- Ties the turning hub of a glazing head to its frame and locks the frame at every quarter turn.
- Datum: the turning axis, y across, z up.
- The steel hub, 100 mm in diameter, is fixed in it.
- It is fixed to the backs of two 60 mm square steel tubes that run across at z = ±140.
- A fixed flange of 125 mm radius lies 2 mm behind. Its 16 mm index pin comes through at a radius of 100.
- It holds a 20 mm steel stop pin at (0, -140).
- Vacuum gauges start at y = ±150.
- Two 50 mm square steel tubes stand upright 5 mm in front of it, at y = ±125.
- Loads: a 600 kg pane 110 mm in front. It may be picked up 100 mm off centre.
- Hands meet the edges. 200 a year, outdoors.

The plate spans from tube to tube and stays off the gauges. It is 320 mm high, which ends 10 mm inside each tube's outer edge and leaves a face for the weld. At 280 mm wide it keeps 10 mm from the gauges.

The pane's moment is 5.9 x 0.11 = 0.65 kN m. The tubes take it as 2.3 kN each, which bends the plate at the hub's edge, 90 mm away, with about 210 N m. The bending gathers at the hub: on its 100 mm width alone that is 88 MPa at 12 mm thick, a quarter of S355's yield strength.

A pane 100 mm off centre loads the index pin with 5.9 kN, or 31 MPa on the hole's edge. Four 16.5 mm holes at a radius of 100 give the quarter turns.

It is laser-cut from S355, with the hub's and stop pin's holes 0.3 mm over size for welding. Four 5.5 mm holes screw it down while the edges are chamfered 0.3 mm for hands. They sit inside the flange's radius and behind the upright tubes, out of sight afterwards.

The part in CadQuery (millimetres):

```python
"""Centre plate, drawn lying flat: x is the brief's y, y is its z, and z = 0 is the face toward the flange. Its edges are drawn square."""

import math
import cadquery as cq

CLAMP_HOLE = 5.5  # the plate is screwed down by these for chamfering
HUB_D = 100
CHEEK_T = 12
SPIN_LOCK_R = 100
SPIN_LOCKS = 4
SPIN_STOP_R = 140
SPIN_STOP_D = 20
LOCK_HOLE = 16.5
BAR = (60, 60, 4)
RAIL_Z = 140
CENTRE_Y = 140
CENTRE_HOLES = [(y, z) for y in (-114, 114) for z in (-30, 30)]  # the flange and the upright tubes cover them


def polar(r, angle, centre=(0, 0)):
    return centre[0] + r * math.cos(math.radians(angle)), centre[1] + r * math.sin(math.radians(angle))


def ring_of(r, count, start=0):
    return [polar(r, start + 360 * k / count) for k in range(count)]


WELD_PLAY = 0.3  # of a tube or bar in the cut hole that it is welded into

result = (
    cq.Workplane("XY")
    .rect(2 * CENTRE_Y, 2 * RAIL_Z + BAR[1] - 20)
    .extrude(CHEEK_T)
    .edges("|Z")
    .fillet(6)
    .faces(">Z")
    .workplane(origin=(0, 0, 0))
    .pushPoints([(0, 0)])
    .hole(HUB_D + WELD_PLAY)
    .pushPoints(ring_of(SPIN_LOCK_R, SPIN_LOCKS))
    .hole(LOCK_HOLE)
    .pushPoints([(0, -SPIN_STOP_R)])
    .hole(SPIN_STOP_D + WELD_PLAY)
    .pushPoints(CENTRE_HOLES)
    .hole(CLAMP_HOLE)
)
```
